This plate dresses the left flank of a toy rover's gearbox, in see-through orange. Positions are (x rearward from the main shaft, z above the floor); depths run outward from the centre plane.

The flank is at depth 14, and a side frame's back at 16.3 leaves you the gap between.
- Holes for 2.5 mm press pegs, 3 deep: (−16, 27.5) and (27, 41.5).
- Slots for tabs: x −38.2 to −33.5, z 44.9 to 46.4; and x 18 to 25.5, z 47 to 48.5.
- To pass through: a turning 6.6 mm hub at (0, 30), fixed 3.6 mm posts at (±9, 28.3), and an 8.4 mm pin head at (−12.6, 43).
- To stay open: a 5.4 mm socket at (−33.6, 30.1).
- To stay clear of: 6.2 mm frame bosses at (±36.5, 16.7).

It carries no drive load, only a finger's 10 N, at up to 60 °C. Yearly need: 100,000.

Only 2.3 mm lies between flank and frame, so the panel is a shallow shell. Its plain face is at depth 15.5, and raised fields stand 0.7 mm proud at 16.2, just under the frame's back. The hollow behind follows the fields, which keeps most of the wall at 1.0 mm and limits sink marks in a clear part. The wall is 1.7 mm behind the raised strip near the top edge and round the marks and the window, and each peg stands on a solid root 3.5 mm wide: sinks can show at these places.

It is injection moulded in transparent ABS. Everything faces in or out, so a plain two-plate mould does it.

Two 2.5 mm pegs hold it. Two tabs, 1.0 mm thick, reach into the slots near the top edge and bear it against a push from above.

The turning hub gets a 7.4 mm hole, 0.4 mm clear all round, so the panel never rubs on the drive. The fixed posts get 4.2 mm and the socket 5.8; the pin head lies in a 9.4 mm bay in the upper edge. The lower edge stops at z 20.3, above the frame's bosses, which end at 19.8. Engraved marks and a small hexagon window are decoration.

The model, in build123d:

```python
"""Side panel left."""

from functools import cache
from math import atan2, cos, pi, radians, sin, tan
from build123d import *

PLAN = Plane.XY
LEFT = Plane.XZ
CUT, KEEP = Mode.SUBTRACT, Mode.INTERSECT
SIDES = (1, -1)  # rear, front


def polar(radius, angle, centre=(0, 0)):
    return centre[0] + radius * cos(radians(angle)), centre[1] + radius * sin(radians(angle))


WALL = 1.0
CLEAR_WALL = 1.1
PEG = 2.5
PEG_LENGTH = 3.0
SHAFT = (0, 30)
FRAME_STAYS, STAY_D = [(end * 9.0, 28.3) for end in SIDES], 3.6  # two more pegs hold the frame's top, through the side panel
HUB_PASSAGE = 7.4
HALF = 14.0
PANEL_PEGS = [(-16, 27.5), (27, 41.5)]
CAP = (-12.6, 43.0)
SOCKET, SOCKET_D = (-33.6, 30.1), 5.4
REAR_SLOT, FRONT_SLOT = (18, 25.5, 47.0, 48.5), (-38.2, -33.5, 44.9, 46.4)
PANEL_BACK, PANEL_FACE, PANEL_RAISED = 14.05, 15.5, 16.2
HEX_WINDOW = (-24.8, 34.4)
PANEL = [(-39, 46), (-22.3, 46), (-19.8, 41.5), (-2.5, 41.5), (-2.5, 47.8), (38, 47.8), (38.3, 44), (39.8, 41.5), (39.8, 38.2), (38.8, 37.4),
         (38.8, 32.8), (39.8, 32), (39.8, 29.5), (37.3, 24.2), (31, 20.3), (-36.3, 20.3), (-38.7, 23.5), (-35.8, 28.6), (-35.2, 32.6), (-39, 35.5)]
PANEL_FIELDS = [[(-38.4, 45.5), (-22.7, 45.5), (-19.9, 40.6), (-18, 39), (-7, 37), (-7, 33), (-30, 30.8), (-32, 34.3), (-35.5, 33.7), (-38.4, 35.9)],
                [(-37.9, 23.6), (-35.2, 28), (-31, 28.9), (-7, 31.4), (-7, 20.9), (-36, 20.9)],
                [(-2, 43.8), (16.6, 43.8), (14.6, 40.6), (16.8, 36.6), (20.4, 36.6), (17, 30), (17, 21), (-6, 21), (-6, 40.6), (-2, 40.8)],
                [(16.6, 40.6), (18.8, 43.9), (30.2, 43.9), (27.6, 38.2), (18, 38.2)],
                [(31.8, 43.8), (37.4, 43.8), (37.8, 39.6), (35, 39.6), (35, 31), (36.4, 29), (35.2, 24),
                 (30.6, 21), (18.4, 21), (18.4, 29.8), (21.9, 36.6), (28.6, 36.6)]]
CAP_D = 8.4


def outline(points, inset=0.0):
    """A face through corners (u, v) or (u, v, radius), its sides moved in by inset."""
    if sum(a[0] * b[1] - b[0] * a[1] for a, b in zip(points, points[1:] + points[:1])) < 0:
        points = points[::-1]
    corners = []
    for before, here, after in zip(points[-1:] + points[:-1], points, points[1:] + points[:1]):
        corner = Vector(here[:2])
        come, go = (corner - Vector(before[:2])).normalized(), (Vector(after[:2]) - corner).normalized()
        corner += Vector(-come.Y - go.Y, come.X + go.X) * inset / (1 + come.dot(go))
        turn = atan2(come.cross(go).Z, come.dot(go))
        reach = max(here[2] - inset * turn / abs(turn), 0.1) * abs(tan(turn / 2)) if len(here) > 2 else 0
        corners.append((corner - come * reach, come, corner + go * reach))
    edges = []
    for (start, way, end), following in zip(corners, corners[1:] + corners[:1]):
        if start != end:
            edges.append(Edge.make_tangent_arc(start, way, end))
        edges.append(Edge.make_line(end, following[0]))
    return Face(Wire(edges))


def box(u0, u1, v0, v1, radius=None):
    return [(u, v, radius) if radius else (u, v) for u, v in ((u0, v0), (u1, v0), (u1, v1), (u0, v1))]


def regular(sides, across_flats, at=(0, 0), phase=0):
    return [polar(across_flats / 2 / cos(pi / sides), phase + 360 * k / sides, at) for k in range(sides)]


def hexagon(across_flats, at=(0, 0)):
    return regular(6, across_flats, at)


def drafted(sketch, start, end, draft, edge, on, mode):
    """sketch(inset), drawn out from start to end. It narrows by the draft, and its far edge is chamfered by edge."""
    if not draft and not edge:
        return extrude(on.offset(start) * sketch(0), end - start, dir=on.z_dir, mode=mode)
    way, shoulder = (1 if end > start else -1), abs(end - start) - abs(edge)
    lean = shoulder * tan(radians(draft))
    levels = [(start, 0), (start + way * shoulder, lean)] + [(end, lean + edge)] * bool(edge)
    return loft([on.offset(height) * sketch(inset) for height, inset in levels], ruled=True, mode=mode)


def slab(points, start, end, draft=0.0, edge=0.0, on=PLAN, mode=Mode.ADD, inset=0.0):
    return drafted(lambda more: outline(points, inset + more), start, end, draft, edge, on, mode)


def post(at, d, start, end, draft=0.0, edge=0.0, on=PLAN, mode=Mode.ADD):
    return drafted(lambda inset: Face(Wire.make_circle(d / 2 - inset, Plane(at))), start, end, draft, edge, on, mode)


def peg(at, d, start, end, on=PLAN, draft=0.0):
    """A press peg with its lead-in."""
    return post(at, d, start, end, draft, 0.3, on)


@cache
def make_side_panel_left():
    raised = dict(start=PANEL_FACE, end=PANEL_RAISED, draft=35, on=LEFT)
    engraved = dict(start=PANEL_RAISED, end=PANEL_RAISED - 0.45, draft=20, on=LEFT, mode=CUT)
    with BuildPart() as hollow:  # the back follows the raised fields
        slab(PANEL, PANEL_BACK, PANEL_FACE - WALL, on=LEFT, inset=CLEAR_WALL)
        for field in PANEL_FIELDS:
            slab(field, PANEL_BACK, PANEL_RAISED - WALL, on=LEFT, inset=CLEAR_WALL + 0.1)
        slab(box(-22.4, -11.4, 32.6, 43), PANEL_FACE - WALL, PANEL_RAISED, on=LEFT, mode=CUT)
        post(HEX_WINDOW, 9.6, PANEL_FACE - WALL, PANEL_RAISED, on=LEFT, mode=CUT)
        slab(box(-32.6, -28, 33.5, 37.5), PANEL_FACE - WALL, PANEL_RAISED, on=LEFT, mode=CUT)
        post(SOCKET, SOCKET_D + 2.8, PANEL_BACK, PANEL_RAISED, on=LEFT, mode=CUT)
        for at in PANEL_PEGS:
            post(at, PEG + 1, PANEL_BACK, PANEL_RAISED, on=LEFT, mode=CUT)
    with BuildPart() as panel:
        slab(PANEL, PANEL_BACK, PANEL_FACE, edge=0.25, on=LEFT)
        for field in PANEL_FIELDS:
            slab(field, **raised)
        slab(box(-2, 37.6, 44.8, 47.3), **raised)  # belt line
        slab([(36.4, 31.2), (39.2, 31.2), (39.2, 29.6), (37.4, 27)], PANEL_FACE, PANEL_FACE + 0.4, 20, on=LEFT)
        add(hollow.part, mode=CUT)
        slab([(-17.2, 35.3), (-14.4, 35.7), (-12.6, 34.3), (-15.4, 33.9)], **engraved)
        slab([(-21.3, 41.2), (-19.9, 41.9), (-18.2, 39.7), (-19.2, 39.0)], **engraved)
        slab([(-31.4, 36.3), (-29, 36.1), (-29, 34.7), (-31.2, 34.8)], **engraved)
        slab([(-20.8, 35.1), (-16.8, 35.2), (-15.9, 34.1), (-20.8, 33.9)], PANEL_RAISED, PANEL_RAISED - 0.25, 20, on=LEFT, mode=CUT)
        with BuildPart():  # rims round the socket and under the cap
            post(SOCKET, SOCKET_D + 2.6, **raised)
            post(CAP, CAP_D + 3.2, **raised)
            slab(PANEL, PANEL_FACE, PANEL_RAISED, 35, on=LEFT, mode=KEEP, inset=0.3)
        post(HEX_WINDOW, 8.6, PANEL_RAISED, PANEL_RAISED - 0.4, 30, on=LEFT, mode=CUT)
        post(HEX_WINDOW, 7.2, PANEL_FACE, PANEL_RAISED, 15, on=LEFT)
        slab(hexagon(4.8, HEX_WINDOW), PANEL_BACK, PANEL_RAISED, on=LEFT, mode=CUT)
        for at, d in ((CAP, CAP_D + 1), (SOCKET, SOCKET_D + 0.4), (SHAFT, HUB_PASSAGE), *((stay, STAY_D + 0.6) for stay in FRAME_STAYS)):
            post(at, d, PANEL_BACK, PANEL_RAISED, on=LEFT, mode=CUT)
        for at in PANEL_PEGS:
            peg(at, PEG, PANEL_BACK, HALF - PEG_LENGTH, LEFT)
        for x0, x1, z0, z1 in (FRONT_SLOT, REAR_SLOT):
            slab(box(x0 + 0.15, x1 - 0.15, z0 + 0.05, z1 - 0.45), PANEL_BACK + 0.6, HALF - WALL + 0.1, on=LEFT)
    return panel.part


result = make_side_panel_left()
```
